Each leg of our simulator has two 16 mm hardened guide bars. This part holds a bar's upper end and takes the knock when the carriage overruns.

From the bar's axis, the steel foot plate that carries the part has its face 27 mm behind. The leg's cover lies 38 mm in front. The bar reaches 40 mm past the top of a 30 mm round buffer, which surrounds it and presses upward on the part with up to 6.5 kN. The part is lowered over the standing bar during assembly; the bar then has to be locked from the front, where a hex key can reach. It must stay parallel to the leg's screw. Along the leg there is an opening of 41 mm to bring the part in. Indoor use. Eight go into each machine, so 240 a year.

A short length of 25 × 45 mm flat bar does this job with a saw cut and two holes. At 240 a year that beats milling a shape. The material is S235, because the block is welded to its foot.

It is 40 mm high, which holds the whole free end of the bar and still passes the 41 mm opening. The buffer's push acts 27 mm from the weld: 6.5 kN × 27 mm = 176 N m. Across 25 × 40 mm that is 26 MPa.

The bore is reamed to 16.03 mm after welding, in a jig, since weld heat would pull a finished hole out of line. It leaves 4.5 mm of wall at each side. In front there is 10 mm of steel, enough thread for an M6 set screw at mid-height, which locks the bar. Both mouths of the bore are chamfered 0.5 mm to lead the bar in.

The part in CadQuery (millimetres):

```python
"""Bar clamp."""

import cadquery as cq

LEAD_IN = 0.5  # chamfer at the mouth of every seat and reamed hole
LEG_T = 80
SHELL_T = 3
BACK_IN = LEG_T / 2 - SHELL_T
BAR_SEAT = 16.03
CLAMP_SIZE = (25, 45, 40)
CLAMP_FOOT = (15, 10)

CLAMP_BACK = BACK_IN - CLAMP_FOOT[1]
CLAMP_FRONT = CLAMP_BACK - CLAMP_SIZE[1]


def make_bar_clamp():
    """Holds a guide bar's upper end, and backs its buffer"""
    w, depth, h = CLAMP_SIZE
    part = (
        cq.Workplane("XY", origin=(0, CLAMP_FRONT, 0))
        .box(w, depth, h, centered=(True, False, False))
        .faces(">Z")
        .workplane(origin=(0, 0, 0))
        .hole(BAR_SEAT)
        .faces("|Z")
        .edges("%CIRCLE")
        .chamfer(LEAD_IN)
    )
    screw_hole = cq.Workplane("XZ", origin=(0, 0, h / 2)).circle(6 / 2).extrude(-CLAMP_FRONT)
    return part.cut(screw_hole)


result = make_bar_clamp()
```
